Under each of the drone's motors, a status lamp shines down through the floor of the pod. The pilot reads it from the ground, so the window should glow as a whole and not as a point.

Take the floor's outer face and the motor's axis as datum. The floor is 1.5 mm thick with a round 60 mm hole; its face is flat out to radius 35.5. Cooling slots begin at radius 36.6 and must stay open. The lamp's tip is 7 mm above the face, inside, 2 mm off the axis.

The window keeps rain and dust out of that hole for the life of the pod and is never removed. It sees sun, fertiliser dust and the odd knock from stubble. Six go on each aircraft, 6,000 a year.

Knocks from stubble call for a tough clear plastic, so it is moulded in polycarbonate, tinted milky to spread the light of a lamp so close behind it. It must be a UV-stabilised grade, as plain polycarbonate yellows and turns brittle in the sun.

The lens is a shallow dish that bulges 4 mm below the floor, with 1.5 mm of wall at its middle. The bulge stiffens it and lets water run off. A flange 5 mm wide lies against the floor's outer face and gives the glue a broad, flat ring. It ends at radius 34.9, on the flat and short of the cooling slots.

A thin rim stands up through the hole with 0.1 mm of play all round. It centres the lens while the glue sets, and its top edge is chamfered to find the hole. Everything is round and open one way, so the mould needs no slides. The gate is on the flange's edge, away from the lit area.

The model, in CadQuery:

```python
"""Pod lens."""

import cadquery as cq

LENS_R = 30

r = LENS_R - 0.1
profile = (
    cq.Sketch()
    .polygon(
        [
            (0, -4),
            (18, -4),
            (r + 4.97, -1.4),
            (r + 5, 0),
            (r, 0),
            (r, 2),
            (r - 0.4, 2.5),
            (r - 1.4, 2.5),
            (r - 1.6, -0.8),
            (17.8, -2.5),
            (0, -2.5),
            (0, -4),
        ]
    )
    .vertices(cq.selectors.NearestToPointSelector((18, -4, 0)))
    .fillet(60)
    .reset()
    .vertices(cq.selectors.NearestToPointSelector((17.8, -2.5, 0)))
    .fillet(58)
    .reset()
)
lens = cq.Workplane("XZ").placeSketch(profile).revolve(360, (0, 0, 0), (0, 1, 0))

result = lens
```
